Eighteen arc magnets, 28 mm long and 127.1 mm across their inner faces, need a carrier that also closes their magnetic circuit, where half a pole's flux is about 5 mWb per metre of length. It hangs under a shaft flange of 121.9 mm diameter, whose underside is zero: eight M4 threads lie there on 107 mm, eight more screws on 111 mm, from a table that lies on the flange 4.5 mm above zero, poke 0.3 mm through, turned 22.5 degrees from the first, and a 4 mm pin at radius 54 and 11.25 degrees stands out 3.75 mm; the magnets' upper ends belong 0.5 mm below zero. A fixed bearing retainer 93 mm across stands inside, a fixed floor lies 29.5 mm down, peak torque is 23.98 N m, and 300 are made a year.

The flux sets the wall. At 4.5 mm, from 118 to 127 mm diameter, it carries 5 / 4.5 = 1.1 T; at 2.5 mm it would reach 2 T and saturate. Mild steel S235 carries this well and turns easily from hollow bar.

A 129 mm collar at the top gives the magnets a stop, so all end at one height. The skirt ends level with them, 1 mm above the floor.

Inside, a lip 6 mm thick takes the screws. Its 97 mm bore passes the retainer with 2 mm a side. A rim 3 mm high with a 122 mm bore centres the ring on the flange.

Sixteen 4.5 mm holes serve its own screws and clear the tips of the others. The pin's hole is 4.1 mm wide and blind, so the pin cannot fall out. Nickel plating keeps off rust.

The part in OpenSCAD (millimetres):

```openscad
// Rotor ring, the way up it hangs; z = 0 is its lower end, 28.5 below the flange's underside.

$fn = 96;

HEIGHT = 60;
LEAD_IN = 0.5;  // chamfer on seats, spigots and bores
CLEARANCE_M4 = 4.5;
DRILL_POINT = 140;
TABLE_T = 12;  // face to the shaft's flange
TABLE_SCREW_PCD = 111;
TABLE_SCREWS = 8;
TABLE_SCREW_ANGLE = 22.5;
DOWEL_R = 54;
DOWEL_ANGLE = 11.25;
DOWEL_HOLE = 4.1;  // slip hole in table and rotor ring
DOWEL_DEPTH = 4.5;  // both are blind, so that the pin is captive
FLANGE_D = 122;
FLANGE_T = 4.5;
MAGNET_L = 28;
ROTOR_Z = 15;
ROTOR_OD = 127;
ROTOR_ID = 118;
ROTOR_COLLAR_D = 129;  // the magnets stop on it
ROTOR_LIP_ID = 97;
ROTOR_LIP_T = 6;
ROTOR_RIM_H = 3;  // register round the flange
ROTOR_PCD = 107;
ROTOR_SCREWS = 8;
TABLE_Z = HEIGHT - TABLE_T;
FLANGE_Z = TABLE_Z - FLANGE_T;
ROTOR_SEAT = FLANGE_Z - ROTOR_Z;
ROTOR_L = ROTOR_SEAT + ROTOR_RIM_H;
eps = 0.01;

module circle_of(diameter, count, first = 0) {
    for (k = [0 : count - 1])
        rotate(first + k * 360 / count)
            translate([diameter / 2, 0, 0])
                children();
}

function point_of(drill) = drill / 2 / tan(DRILL_POINT / 2);

// What a drill takes out below z = 0.
module blind_hole(drill, depth) {
    rotate_extrude()
        polygon([
            [0, eps],
            [drill / 2, eps],
            [drill / 2, -depth],
            [0, -depth - point_of(drill)]
        ]);
}

lip = ROTOR_SEAT - ROTOR_LIP_T;

module ring_body() {
    rotate_extrude($fn = 360)
        polygon([
            [ROTOR_ID / 2, LEAD_IN],
            [ROTOR_ID / 2 + LEAD_IN, 0],
            [ROTOR_OD / 2 - LEAD_IN, 0],
            [ROTOR_OD / 2, LEAD_IN],
            [ROTOR_OD / 2, MAGNET_L],
            [ROTOR_COLLAR_D / 2, MAGNET_L],
            [ROTOR_COLLAR_D / 2, ROTOR_L - LEAD_IN],
            [ROTOR_COLLAR_D / 2 - LEAD_IN, ROTOR_L],
            [FLANGE_D / 2 + LEAD_IN, ROTOR_L],
            [FLANGE_D / 2, ROTOR_L - LEAD_IN],
            [FLANGE_D / 2, ROTOR_SEAT],
            [ROTOR_LIP_ID / 2, ROTOR_SEAT],
            [ROTOR_LIP_ID / 2, lip],
            [ROTOR_ID / 2, lip]
        ]);
}

module screw_hole() {
    translate([0, 0, lip - 1])
        cylinder(d = CLEARANCE_M4, h = ROTOR_LIP_T + 2);
}

difference() {
    ring_body();

    // its own screws, and room for the tips of the table's
    circle_of(ROTOR_PCD, ROTOR_SCREWS) screw_hole();
    circle_of(TABLE_SCREW_PCD, TABLE_SCREWS, TABLE_SCREW_ANGLE) screw_hole();

    rotate(DOWEL_ANGLE)
        translate([DOWEL_R, 0, ROTOR_SEAT])
            blind_hole(DOWEL_HOLE, DOWEL_DEPTH);
}
```
